A delivery robot carries a thin plastic tray between two forearms. Under the tray goes a part that takes the load and ties the forearms together.

- Datum: the robot's middle, and the line through the rear pair of screws.
- Forearms: steel tubes 20 mm wide, centred 168 mm to each side, with level tops.
- Four M4 screws come up through them, at the datum line and 135 mm ahead of it, and reach 4.2 mm above the tubes.
- The tray has a flat underside, 438 × 280 mm overall, centred 103 mm ahead of the datum line. Nothing may show beyond it at the front or sides.
- Lids on the forearms begin 30 mm behind the datum line.
- Load: 10 kg in the middle of the span.
- Weight here is high up and ahead of the wheels, so it should be low.
- Spilled drinks; 150 a year.

I treat it as a beam across 336 mm with 98 N in the middle: 8.2 N m. Aluminium 6061-T6 plate keeps the weight down, does not rust under spills, and needs only laser cutting and four threads.

The plate is 384 × 236 mm with 14 mm corners. It reaches past both forearms yet stays under the tray, and it stops 1 mm short of the lids. Two windows of 104 × 166 mm save almost 0.5 kg, leaving about 0.76 kg. They also leave a frame with a rib down the middle, on which the tray is bonded.

Beside that rib 70 mm of width remains. At 5 mm thickness the stress there is 7.8 N m / 292 mm³ = 27 MPa, and the sag is at most about 1.5 mm. With 3 mm plate it would sag nearly five times as far. The 5 mm also holds the screws' 4.2 mm of thread without their tips touching the tray.

The model, in OpenSCAD:

```openscad
// Tray plate. The robot faces -y; the line through the rear screws lies at y = -115, and the forearms' tops at z = 0.

$fn = 96;
eps = 0.01;

SIDES = [1, -1];  // the robot's left, then its right
ARM_X = 168;
TRAY_PLATE = [384, 236, 5];
TRAY_PLATE_Y = -204;
TRAY_SCREW_Y = [-115, -250];

module rounded_rectangle(w, h, r) {
    offset(r = r)
        square([w - 2 * r, h - 2 * r], center = true);
}

module window(w, h, r) {
    translate([0, 0, -eps])
        linear_extrude(TRAY_PLATE[2] + 2 * eps)
            rounded_rectangle(w, h, r);
}

module plate() {
    difference() {
        translate([0, TRAY_PLATE_Y, 0])
            linear_extrude(TRAY_PLATE[2])
                rounded_rectangle(TRAY_PLATE[0], TRAY_PLATE[1], 14);

        for (s = SIDES) {
            translate([s * 60, TRAY_PLATE_Y, 0])
                window(104, TRAY_PLATE[1] - 70, 16);

            for (y = TRAY_SCREW_Y)
                translate([s * ARM_X, y, -eps])
                    cylinder(d = 4, h = TRAY_PLATE[2] + 2 * eps);
        }
    }
}

plate();
```
